- Connecting rod of a miniature diaphragm air pump, turning at about 5,000 rpm.
- Big end: ball bearing, 8 mm outside and 2.5 wide, on an eccentric of 0.8 mm. Its centre lies 14 mm below the clamp plate.
- Small end: silicone diaphragm with a hub 7 mm across, 0.9 thick, with a 3.8 mm hole. A clamp plate, 7 mm across and 1 thick, lies on top, held by a 1.7 x 6 mm tapping screw. The joint must be airtight.
- Only the diaphragm guides the small end, so the rod swings about 3.4 degrees either way.
- Load: 0.4 bar on 109 mm², about 4.4 N, pulling or pushing, once every turn.
- It works dry, in room air. 10,000 a year.

Light weight matters more than strength here. 4.4 N on the 2.2 x 3 mm web is under 1 MPa, while every gram shakes the hand that holds the pump. I mould the rod in acetal, which takes a press fit and a tapping screw without inserts.

The eye is 7.9 mm, 0.1 under the bearing, in a 1.2 mm wall. A lip on one side, open to 7.3 mm, stops the bearing as it is pressed in and touches only its outer ring.

At the other end a 3.8 mm neck passes through the diaphragm and stands exactly 0.9 mm above the 7 mm head. The clamp plate lands on the neck, so the screw can't crush the rubber. A bead on the head, 0.7 mm wide and 0.18 high, makes the seal by squeezing the hub 20%.

The pilot hole is 5.6 mm deep for the 5 mm of screw that enters.

CAD program (build123d, mm):

```python
"""Pump rod. z = 0 under the clamp plate, the eye's axis along x. The bearing is pressed in against a lip."""

from build123d import *

PUMP_FACE = -14
PISTON_D = 7
BEARING_W = 2.5
DIAPHRAGM_T = 0.9
EYE_D = 7.9
EYE_WALL = 1.2
EYE_LIP = 0.8
BEAD_W = 0.7
UP = (Align.CENTER, Align.CENTER, Align.MIN)
DOWN = (Align.CENTER, Align.CENTER, Align.MAX)


def turned(*profile):
    """A body of revolution about z through (radius, z) corners."""
    with BuildPart() as body:
        with BuildSketch(Plane.XZ):
            Polygon(*profile, align=None)
        revolve(axis=Axis.Z)
    return body.part


seat, head, web = -DIAPHRAGM_T, PISTON_D / 2, BEARING_W - 0.3
with BuildPart() as rod:
    add(turned((0, 0), (1.9, 0), (1.9, seat), (head - 0.3, seat), (head, seat - 0.2), (head, seat - 1), (1.9, seat - 1.6),
               (1.9, -5.8), (1, -6.6), (0, -6.6)))
    with Locations((0, 0, PUMP_FACE)):
        Box(web, 3, -PUMP_FACE - 5, align=UP)
    with Locations(Location((-BEARING_W / 2, 0, PUMP_FACE), (0, 90, 0))):
        Cylinder(EYE_D / 2 + EYE_WALL, BEARING_W + EYE_LIP, align=UP)
        Cylinder(EYE_D / 2, BEARING_W, align=UP, mode=Mode.SUBTRACT)
        Hole(EYE_D / 2 - 0.3)
    add(turned((2.3, seat), (2.3 + BEAD_W, seat), (2.3 + BEAD_W, 0.8 * seat), (2.3, 0.8 * seat)))  # sealing bead
    Cylinder(0.675, 5.6, align=DOWN, mode=Mode.SUBTRACT)

result = rod.part
```
